This piece hinges a drone's folding arm to its hub, outdoors. Datum: middle of the level 4 mm fold pin; x outward, z up, mm.

- Hub plates: inner faces at z -5 and 35. M3 screws enter through both at x -9, y ±16.
- Two 3 mm dowels enter 4 mm deep from above at x -2, y ±15.5, and bring 160 N outward.
- Arm root: 24 wide, back face at x -6, from z -4.5 to 28. An 8 wide lug continues upward. Its leads run inward through a 15 mm way centred on z 15.
- Thrust turns the root inward with 10.4 N m, and this piece must stop it.
- The arm folds down 90 degrees. The inner flank of its sleeve then stands at x 2.5, from z -6 to -32, and must rest there under 1.4 N m.
- The lower plate's opening is 40 wide from x -4.5 outward.

We need 80 a year.

The hard load is the thrust moment. Two cheeks, 24.2 mm apart, carry the pin, and a bridge 7 mm thick and 12 mm high joins them from z 23 up. The root bears on it at least 23 mm above the pin, so with at most 450 N. Over the 24.2 mm span that bends the bridge to about 28 N/mm2, which is easy for 6061. The bridge starts just above the lead way, so the leads pass beneath it.

A tail goes down through the lower plate and ends in a bar across the cheeks, centred 22 mm below the pin. Its outer face at x 2.5 meets the folded sleeve.

I mill it from solid, since the pin, dowels and bearing faces must agree closely. The holes for pin and dowels have 0.03 mm play and 0.5 mm lead-ins. The M3 holes are blind, 9 mm deep, from top and bottom.

The model, in OpenSCAD:

```openscad
// Root bracket. Its tail reaches through the hub's lower plate, and stops the folded arm.

$fn = 96;
eps = 0.01;

M3 = 3;
TAP_HOLE = 9;  // depth of the blind tapped holes
PIN_PLAY = 0.03;
LEAD_IN = 0.5;
HUB_R = 140;
PLATE_GAP = 40;
LOW = -PLATE_GAP / 2;  // inner faces of the plates
HIGH = PLATE_GAP / 2;
FOLD_X = 134;
FOLD_Z = -15;
HINGE_PIN = 4;
BRACKET_X = 121;
BRACKET_W = 38;
BRACKET_PLAY = 0.2;
BRACKET_SCREWS = [[125, -16], [125, 16]];
BRACKET_WINDOW_Z = 8;  // the leads pass under the bridge that takes the thrust
BRACKET_EYE = 9;
BRACKET_EYE_AT = [131, 0];
ROOT_X = 128;
ROOT_W = 24;
SLEEVE_D = 25;
STOP_X = FOLD_X - FOLD_Z - SLEEVE_D / 2;  // the folded sleeve lies on a bar across the bracket's tail, 22 below the pin
TAIL_X = 130;
TAIL_LOW = -41;
STOP_H = 8;
SEAT_DOWELS = [[132, -15.5], [132, 15.5]];
DOWEL_D = 3;
DOWEL_HOLE = 6;
tail = true;

gap = ROOT_W + BRACKET_PLAY;
low = tail ? TAIL_LOW : LOW;
window_low = tail ? TAIL_LOW + STOP_H : TAIL_LOW;

// rounded rectangle that hangs from y = 0
module hanging_rect(w, h, r) {
    translate([0, -h / 2])
        offset(r = r)
            square([w - 2 * r, h - 2 * r], center = true);
}

module profile() {
    difference() {
        translate([0, HIGH - FOLD_Z])
            hanging_rect(BRACKET_W, HIGH - low, 1);
        translate([0, BRACKET_WINDOW_Z - FOLD_Z])
            hanging_rect(gap, BRACKET_WINDOW_Z - window_low, 4.5);
    }
}

// pin hole down from z = 0, with a 90 degree lead-in
module pin_hole(d, depth) {
    sink = d / 2 + LEAD_IN;
    translate([0, 0, -depth])
        cylinder(d = d + PIN_PLAY, h = depth + eps);
    translate([0, 0, -sink])
        cylinder(r1 = 0, r2 = sink + eps, h = sink + eps);
}

// lead-in between the cheeks, at their outer ends
module cheek_lead_in() {
    x = HUB_R - FOLD_X;
    y = gap / 2;
    translate([0, 0, low - FOLD_Z - eps])
        linear_extrude(HIGH - low + 2 * eps)
            polygon([
                [x - LEAD_IN, -y],
                [x + eps, -y - LEAD_IN - eps],
                [x + eps, y + LEAD_IN + eps],
                [x - LEAD_IN, y]
            ]);
}

difference() {
    translate([BRACKET_X - FOLD_X, 0, 0])
        rotate([90, 0, 90])
            linear_extrude(HUB_R - BRACKET_X)
                profile();

    // room for the arm's root
    translate([ROOT_X - FOLD_X, -gap / 2, 0])
        cube([HUB_R, gap, PLATE_GAP]);

    if (tail) {
        // front of the stop bar
        translate([STOP_X - FOLD_X, -gap / 2, -PLATE_GAP])
            cube([HUB_R, gap, PLATE_GAP]);
        // back of the tail, below the plate's inner face
        translate([TAIL_X - FOLD_X - HUB_R, -BRACKET_W / 2 - eps, LOW - FOLD_Z - PLATE_GAP])
            cube([HUB_R, BRACKET_W + 2 * eps, PLATE_GAP]);
    }

    cheek_lead_in();

    // hinge pin
    translate([0, BRACKET_W / 2, 0])
        rotate([-90, 0, 0])
            pin_hole(HINGE_PIN, BRACKET_W + eps);

    // eye
    translate([BRACKET_EYE_AT[0] - FOLD_X, 0, BRACKET_EYE_AT[1] - FOLD_Z])
        rotate([90, 0, 0])
            cylinder(d = BRACKET_EYE, h = BRACKET_W + 2 * eps, center = true);

    // tapped holes, from below and from above
    for (p = BRACKET_SCREWS) {
        translate([p[0] - FOLD_X, p[1], LOW - FOLD_Z - eps])
            cylinder(d = M3, h = TAP_HOLE + eps);
        translate([p[0] - FOLD_X, p[1], HIGH - FOLD_Z - TAP_HOLE])
            cylinder(d = M3, h = TAP_HOLE + eps);
    }

    // seat dowels
    for (p = SEAT_DOWELS)
        translate([p[0] - FOLD_X, p[1], HIGH - FOLD_Z])
            pin_hole(DOWEL_D, DOWEL_HOLE);
}
```
